The flight controller has to sit over an open hatch in an aluminium deck, and come away quickly when the hatch is needed. Design what it sits on.

Origin at the controller's centre on the deck's top face; x forward, mm. The hatch runs from x −52 to 44 and y −34 to 34. The deck has M3 threads at (±35,±39.5). Each screw goes through a flanged metal sleeve, 5.5 across, 3.0 long under a flange 8 across.

The controller is 84 x 44 mm and 35 g. It stands on four gel dampers at (±24,±14), 10 across, 6 high, 0.6 N/mm each. They are there to keep out rotor vibration from 90 Hz up, so their support must be many times stiffer than they are. Leads drop through the hatch at y ±30, and others cross 3.7 below the deck's top face. Thirty aircraft a year, one each.

The dampers add up to 2.4 N/mm, and a flat nylon sheet across a 68 mm hatch would spring along with them. Depth is the remedy, and the hatch offers some below the deck.

So the tray is an open frame, sintered in PA12, with bars 4 mm wide and 3 mm thick. Two cross the hatch at x ±35, and two join them at y ±14, under the dampers. Ribs 2 mm wide hang 3 mm into the hatch under all four bars, which keeps them above the leads. The two crossing bars have a second rib, 3 mm high, on top; it stays 3 mm below the controller. I estimate the frame at some thirty times the dampers' stiffness.

Pads 11 mm across carry the dampers and the four lugs. The lugs are 3 mm thick, with 5.7 mm holes for the bonded sleeves. The open middle and sides let the leads through.

CAD program (build123d, mm):

```python
"""Controller tray. The controller's centre, the brief's origin, lies at x = -74 here; z = 0 is the deck's top face."""

from functools import cache
from build123d import *

HATCH = (-126, -30, 0, 34, 34)  # passes the power board
PILOT_X = -74
PILOT_TRAY_GRID = (70, 79)
PILOT_BAR = 4
PILOT_RIB = (2, 3)
DAMPER, DAMPER_GRID = (10, 6), (48, 28)  # gel, 0.6 N/mm each: the controller heaves, pitches and rolls at 40 to 45 Hz, far under the rotors' 90 and the blades' 180
LUG_T = 3
SLEEVE_D = 5.5
SLEEVE_FLANGE = (8, 0.8)
SLEEVE_HOLE = SLEEVE_D + 0.2


def corners(size, middle=(0, 0)):
    return [(middle[0] + i * size[0] / 2, middle[1] + k * size[1] / 2) for i in (1, -1) for k in (1, -1)]


PILOT_TRAY_HOLES, DAMPER_SEATS = corners(PILOT_TRAY_GRID, (PILOT_X, 0)), corners(DAMPER_GRID, (PILOT_X, 0))


@cache
def make_controller_tray():
    """Carries the flight controller's dampers across the upper plate's hatch, on a ribbed frame that is thirty times as stiff as they"""
    (length, width), middle = PILOT_TRAY_GRID, (PILOT_X, 0)
    with BuildPart() as tray:
        with BuildSketch():
            with Locations(middle), GridLocations(length, 1, 2, 1):
                Rectangle(PILOT_BAR, width)
            with Locations(middle), GridLocations(1, DAMPER_GRID[1], 1, 2):
                Rectangle(length, PILOT_BAR)
            with Locations(*PILOT_TRAY_HOLES, *DAMPER_SEATS):
                Circle((DAMPER[0] + 1) / 2)
        extrude(amount=LUG_T)
        with BuildSketch(Plane.XY.offset(LUG_T)), Locations(middle), GridLocations(length, 1, 2, 1):
            Rectangle(PILOT_RIB[0], width - SLEEVE_FLANGE[0] - 1)
        extrude(amount=PILOT_RIB[1])
        with BuildSketch(), Locations(middle):  # these ribs hang in the hatch
            with GridLocations(length, 1, 2, 1):
                Rectangle(PILOT_RIB[0], 2 * (HATCH[3] - 2))
            with GridLocations(1, DAMPER_GRID[1], 1, 2):
                Rectangle(length, PILOT_RIB[0])
        extrude(amount=-PILOT_RIB[1])
        with Locations(*PILOT_TRAY_HOLES):
            Hole(SLEEVE_HOLE / 2)
    return tray.part


result = make_controller_tray()
```
